Users of a caravan mover pull its battery out through the rear cap. This part is the battery's outer end and the door of the opening in one. Dimensions are from the opening's centre.

- Opening: 74 × 50 mm. Its seat lies in a pocket 87 mm wide, from 41 mm below to 30.7 mm above.
- A 3 mm foam seal on the seat must close to 2 mm, and pushes back with 45 N.
- An M4 insert, 32.5 mm below, takes one knurled thumb screw with a 2.7 mm neck. The screw must stay with the door when undone, kept by a 6 × 0.5 mm nylon washer.
- The battery has M3 nuts 28 mm to each side, 0.5 mm below centre. Between them its end is open, 45.8 mm wide and 41.6 mm high, with 20 mm free behind, but for screw posts 11.4 mm across that stand 26 mm to each side, 15 mm in.
- An M12 charging socket goes 11.5 mm to one side and 11 mm below.
- Sun, rain, frequent handling. 1,500 a year, from a mould without slides.

One screw at the bottom has to hold a door that foam pushes off all round, so stiffness comes first. Two upright ribs, 10 mm deep and 39 mm long, stand behind the 3 mm plate and keep its top pressed on the foam. They sit 20.8 mm either side of the centre, just inside the battery's open end.

Round the thumb screw a 9.6 mm stop stands 2 mm out at the back. It meets the cap when the foam has closed to 2 mm, so hard tightening can't crush the seal. A 5.9 mm well in this stop grips the nylon washer that keeps the screw captive, and a 3 mm boss in front gives the well its depth.

The plate is 85 × 70.5 mm, in ASA for sunlight. Two 3.4 mm holes fix it to the battery, and a 12.2 mm hole takes the socket. A hollow bulge, 4.4 mm high, marks the upper front. Every feature draws straight out of the mould.

The model, in CadQuery:

```python
"""Battery panel.

The opening's centre lies at x = 0, y = 130, with y up; z points outward from the plate's back.
"""

import cadquery as cq

SIDES = (-1, 1)  # left, right
DRAFT = 1  # degrees, on mouldings
CLEAR = {3: 3.4, 4: 4.5, 5: 5.5, 6: 6.6, 8: 9}  # clearance holes
FOAM_SHUT = 2
PANEL_STOP_D = 9.6
PANEL_W = 85
PANEL_Z = (90, 160.5)
PANEL_T = 3
PANEL_SCREW_Z = 97.5
NOSE_W, NOSE_L, NOSE_H = 22, 36, 5  # the cone that makes the bulge at the panel's top; its cut end stands 4.4 high
CHARGE_AT = (11.5, 119)
DOOR_RIB, DOOR_RIB_Y = (1.8, 39, 10), 20.8  # two ribs reach into the pack and keep the door's top on its foam
DOOR_BOSS = 3
DOOR_WELL = (5.9, 5.5)
TRAY_Z = 103.5
TRAY_T = 2
PACK_H = 48
PACK_Z = TRAY_Z + TRAY_T + PACK_H / 2
PACK_NUT_Y = 28


def panel_nose(inset):
    """The bulge: a slice of a cone that points down the panel."""
    top, wide = PANEL_Z[1] - 3 - inset, NOSE_W / 2
    radius = (wide ** 2 + NOSE_H ** 2) / (2 * NOSE_H)
    cone = (
        cq.Workplane("XY", origin=(0, 0, PANEL_T + NOSE_H - radius))
        .polyline([
            (radius - inset, top + 4),
            (0, top + 4),
            (0, top - 2 * NOSE_L),
            (radius - inset - 2 * NOSE_H, top - 2 * NOSE_L),
        ])
        .close()
        .revolve(360, (0, 0), (0, 1))
    )
    low, high = (0 if inset else PANEL_T), PANEL_T + NOSE_H
    side_view = (
        cq.Workplane("YZ")
        .polyline([
            (top - 2 * NOSE_L, low),
            (top - 0.1 * (low - PANEL_T), low),
            (top - 0.1 * (high - PANEL_T), high),
            (top - 2 * NOSE_L, high),
        ])
        .close()
        .extrude(NOSE_W, both=True)
    )
    return cone.intersect(side_view)


outline = cq.Sketch().rect(PANEL_W, PANEL_Z[1] - PANEL_Z[0]).vertices().fillet(2)
plate = (
    cq.Workplane("XY", origin=(0, sum(PANEL_Z) / 2, 0))
    .placeSketch(outline)
    .extrude(PANEL_T, taper=DRAFT)
    .union(panel_nose(0))
)

# bears on the cap and limits the foam's squeeze
stop = cq.Workplane("XY", origin=(0, PANEL_SCREW_Z, 0)).circle(PANEL_STOP_D / 2).extrude(-FOAM_SHUT)
boss = (
    cq.Workplane("XY", origin=(0, PANEL_SCREW_Z, PANEL_T))
    .circle(PANEL_STOP_D / 2 + 0.7)
    .extrude(DOOR_BOSS, taper=DRAFT)
)
plate = plate.union(stop).union(boss).cut(panel_nose(PANEL_T))

front = cq.Workplane("XY", origin=(0, 0, PANEL_T + DOOR_BOSS))
plate = plate.copyWorkplane(front).pushPoints([CHARGE_AT]).hole(12.2)
plate = plate.copyWorkplane(front).pushPoints([(side * PACK_NUT_Y, PACK_Z) for side in SIDES]).hole(CLEAR[3])
plate = plate.copyWorkplane(front).pushPoints([(0, PANEL_SCREW_Z)]).hole(CLEAR[4])

ribs = (
    cq.Workplane("XY")
    .pushPoints([(side * DOOR_RIB_Y, PACK_Z) for side in SIDES])
    .rect(*DOOR_RIB[:2])
    .extrude(-DOOR_RIB[2], taper=DRAFT)
)
well = cq.Solid.makeCone(
    DOOR_WELL[0] / 2 + 0.1, DOOR_WELL[0] / 2, DOOR_WELL[1], pnt=cq.Vector(0, PANEL_SCREW_Z, -FOAM_SHUT)
)

result = plate.union(ribs).cut(cq.Workplane(obj=well))
```
